This plate closes a robot joint's motor, holds the rotor's rear bearing and carries the driver. Sizes are from the joint axis, z rearward; its outer face is z 28.

- Housing: bore 96, seat z 23, rim z 25.95, outside 98; sixteen M2.5 threads on a 92 circle, 3.9° either side of the leg screws.
- Leg plate on the outer face: eight M3 on an 85 circle from 22.5°, entering 3.
- Bearing 21 x 4, z 22.8–26.8, outer ring sliding, with a 0.2 shim behind. Rotor nose, 10 across, reaches z 28.4; rotor's back is z 22.5.
- Board underside z 30.3: M2 at radius 30, at 20/100/190/270°.
- Cover: bore 68.6; M2 at radius 31.5, at 5/55/115/175/235/285°.
- Lead plug 18.5 x 5, centred at radius 28.15, 139.8°, long side square to 127.5°; its M2 screw at radius 22.3, 143.1°.

Loads: 22 N m; 1,300 N across at z 0. We build 1,500 yearly.

When the leg bolts to this face, 1,300 N at a 28 mm lever makes 36 N m, or about 214 N on the worst M3 screw. Eight lugs of full 5 mm depth take those screws in blind holes. The M2.5 screws sit in the same lugs, so the force goes straight into the housing.

Elsewhere the plate is milled down to a 1.2 mm floor, leaving a 24 mm hub for the bearing and small bosses for the cover screws. The 95.94 mm pilot and the 21.02 mm bearing seat are turned in one chucking, because they set the rotor's air gap. The seat is a slip fit so that the outer ring can slide.

Four stand-offs, 2.3 mm high, lift the board. Their outer ends lie on a 68.5 mm circle and so centre the cover too. The M2.5 heads sink just under the face to let the leg plate lie flat. 6061 is turned, milled and anodised.

The part in CadQuery (millimetres):

```python
"""Rear plate. Its mounting face keeps the concentric marks of the facing tool."""

import math
import cadquery as cq

DRUM_D = 98
THICKNESS = 38.5
COVER_H = 10.5
Z_REAR = THICKNESS - COVER_H
RIM_CHAMFER, LEAD_IN = 0.5, 0.3
MOUNT_PCD, MOUNTS = 85, 8                      # 8 x M3, blind, in the outer face, for screws that enter 3 mm
MOUNT_ANGLES = [(k + 0.5) * 360 / MOUNTS for k in range(MOUNTS)]
PLATE_SCREW_PCD = 92
PLATE_SCREW_SPREAD = 3.9
HEAD_H = 1.5
HEAD_SUNK = 0.1
RECESS_D = 4.8
RECESS_DEPTH = HEAD_SUNK + HEAD_H - (RECESS_D - 2.5) / 2
PLATE_SCREW_ANGLES = [a + side * PLATE_SCREW_SPREAD for a in MOUNT_ANGLES for side in (-1, 1)]
SOCKET_ANGLE = -35                             # cover and board have their x axis this way
COVER_D = 71
COVER_WALL = 1.2
COVER_SCREW_PCD = 63
COVER_SCREW_ANGLES = [side * a for a in (40, 90, 150) for side in (1, -1)]
THREAD = {2: (0.4, 1.6), 2.5: (0.45, 2.05), 3: (0.5, 2.5), 4: (0.7, 3.3)}
CLEARANCE_HOLE = {2: 2.2, 2.5: 2.7, 3: 3.2}    # ISO 273, fine
DRILL_POINT = 140
PILOT_PLAY = 0.06
SEAT_PLAY = 0.02
ROTOR_BEARING = (15, 21, 4)
ROTOR_SEAT_D = ROTOR_BEARING[1] + SEAT_PLAY
SHIM_T = 0.2
ROTOR_LIP_D = 19
Z_WEB = 21.2
WEB_T = 1.3
Z_BACK = Z_WEB + WEB_T
Z_REAR_BEARING = Z_BACK + 0.3
Z_SHIM = Z_REAR_BEARING + ROTOR_BEARING[2]
SKIRT_BORE = 96
PAD_R = 40
Z_JOINT = 23
LOBE_W = 11
POCKET_CORNER = 3.2
MOUNT_THREAD_L = 3.2
PLATE_RIM = 2
PLATE_FLOOR = 1.2
PLATE_ROOM_D = 94
PLATE_HUB_D = 24
PLATE_BOSS_D = 4.6
Z_PLATE_ROOM = Z_REAR - PLATE_FLOOR
COVER_BORE = COVER_D - 2 * COVER_WALL
BOARD_LIFT = 2.3
BOARD_SCREW_R = 30
BOARD_SCREW_ANGLES = (55, 135, -135, -55)
STANDOFF_W = 5
GUIDE_ANGLE = 127.5                            # guide and plug have their x axis this way
PLUG_AT = (27.5, 6)
PLUG_W = 5
PLUG_L = 18.5
PLUG_PLAY = 0.2
GUIDE_SCREW_AT = (21.5, PLUG_AT[1])


def polar(r, angle):
    return r * math.cos(math.radians(angle)), r * math.sin(math.radians(angle))


def ring_of(r, angles):
    return [polar(r, a) for a in angles]


def turned_by(point, angle):
    return polar(math.hypot(*point), math.degrees(math.atan2(point[1], point[0])) + angle)


def chamfered(corners):
    """The points of an outline whose corners are (r, z) or (r, z, chamfer)."""
    points = []
    for k, (r, z, *c) in enumerate(corners):
        for other in (corners[k - 1], corners[(k + 1) % len(corners)]) if c else ():
            share = c[0] / math.hypot(other[0] - r, other[1] - z)
            points.append((r + (other[0] - r) * share, z + (other[1] - z) * share))
        if not c:
            points.append((r, z))
    return points


def half_section(corners):
    return cq.Workplane("XZ").polyline(chamfered(corners)).close()


def point_length(d):
    return d / 2 / math.tan(math.radians(DRILL_POINT / 2))


def blind_hole(d, depth, drill, further):
    """A tapped or reamed hole under z = 0, with the drilled end below it."""
    end, point = depth + further, point_length(drill)
    return half_section(
        [(0, 0), (d / 2, 0), (d / 2, -depth), (drill / 2, -depth), (drill / 2, -end), (0, -end - point)]
    ).revolve(360, (0, 0), (0, 1))


def tap_run(size):
    return round(1.6 * THREAD[size][0], 1) + 0.1


def tapped_hole(size, depth):
    return blind_hole(size, depth, THREAD[size][1], tap_run(size))


def corners_between(body, r0, r1):
    return body.edges("|Z").filter(lambda e: r0 < math.hypot(e.Center().x, e.Center().y) < r1)


def level(z):
    return cq.Workplane("XY", origin=(0, 0, z))


def at_points(tool, points, z):
    return level(z).pushPoints(points).eachpoint(lambda loc: tool.val().moved(loc), True)


PLATE_SECTION = [
    (ROTOR_SEAT_D / 2, Z_JOINT, LEAD_IN), ((SKIRT_BORE - PILOT_PLAY) / 2, Z_JOINT, LEAD_IN), ((SKIRT_BORE - PILOT_PLAY) / 2, Z_REAR - PLATE_RIM),
    (DRUM_D / 2, Z_REAR - PLATE_RIM), (DRUM_D / 2, Z_REAR, RIM_CHAMFER), (ROTOR_LIP_D / 2, Z_REAR), (ROTOR_LIP_D / 2, Z_SHIM + SHIM_T), (ROTOR_SEAT_D / 2, Z_SHIM + SHIM_T)]
PILOT_D = COVER_BORE - 0.1
COVER_SCREWS = [polar(COVER_SCREW_PCD / 2, SOCKET_ANGLE + a) for a in COVER_SCREW_ANGLES]
BOARD_SCREWS = [polar(BOARD_SCREW_R, SOCKET_ANGLE + a) for a in BOARD_SCREW_ANGLES]
GUIDE_SCREW = turned_by(GUIDE_SCREW_AT, GUIDE_ANGLE)


def plate_room():
    """The rear plate's hollow side, round its lugs, hub and screw bosses."""
    height = Z_PLATE_ROOM - Z_JOINT
    lugs = (
        level(Z_JOINT)
        .polarArray(PAD_R + 10 / 2, MOUNT_ANGLES[0], 360, MOUNTS)
        .rect(10, LOBE_W)
        .extrude(height)
    )
    room = level(Z_JOINT).circle(PLATE_ROOM_D / 2).extrude(height).cut(lugs)
    room = corners_between(room, PAD_R, PAD_R + 1).fillet(2)
    room = (
        corners_between(room, PLATE_ROOM_D / 2 - 0.1, PLATE_ROOM_D)
        .filter(lambda e: abs(e.Center().y) > 0.01)
        .fillet(POCKET_CORNER)
    )
    hub = level(Z_JOINT).circle(PLATE_HUB_D / 2).extrude(height)
    bosses = level(Z_JOINT).pushPoints(COVER_SCREWS).circle(PLATE_BOSS_D / 2).extrude(height)
    return room.cut(hub).cut(bosses)


def standoffs():
    """They carry the board, and their outer ends centre the cover."""
    pads = level(Z_REAR)
    for a in BOARD_SCREW_ANGLES:
        pads = (
            pads.pushPoints([polar(BOARD_SCREW_R + STANDOFF_W, SOCKET_ANGLE + a)])
            .slot2D(3 * STANDOFF_W, STANDOFF_W, SOCKET_ANGLE + a)
        )
    pilot = level(Z_REAR).circle(PILOT_D / 2).extrude(BOARD_LIFT).faces(">Z").edges().chamfer(LEAD_IN)
    return pads.extrude(BOARD_LIFT).intersect(pilot)


def plug_window():
    return (
        level(Z_PLATE_ROOM)
        .center(*turned_by(PLUG_AT, GUIDE_ANGLE))
        .slot2D(PLUG_L + PLUG_PLAY, PLUG_W + PLUG_PLAY, GUIDE_ANGLE + 90)
        .extrude(PLATE_FLOOR)
    )


bore, cone = CLEARANCE_HOLE[2.5] / 2, (RECESS_D - CLEARANCE_HOLE[2.5]) / 2
head_seat = half_section(
    [(0, 0), (RECESS_D / 2, 0), (RECESS_D / 2, -RECESS_DEPTH), (bore, -RECESS_DEPTH - cone), (bore, Z_JOINT - Z_REAR), (0, Z_JOINT - Z_REAR)]
).revolve(360, (0, 0), (0, 1))

plate = (
    half_section(PLATE_SECTION)
    .revolve(360, (0, 0), (0, 1))
    .cut(plate_room())
    .union(standoffs())
    .cut(at_points(head_seat, ring_of(PLATE_SCREW_PCD / 2, PLATE_SCREW_ANGLES), Z_REAR))
    .cut(at_points(tapped_hole(3, MOUNT_THREAD_L), ring_of(MOUNT_PCD / 2, MOUNT_ANGLES), Z_REAR))
    .cut(cq.Workplane("XY").pushPoints(COVER_SCREWS + BOARD_SCREWS).circle(2 / 2).extrude(THICKNESS))
    .cut(plug_window())
    .cut(cq.Workplane("XY").pushPoints([GUIDE_SCREW]).circle(CLEARANCE_HOLE[2] / 2).extrude(THICKNESS))
)

result = plate
```
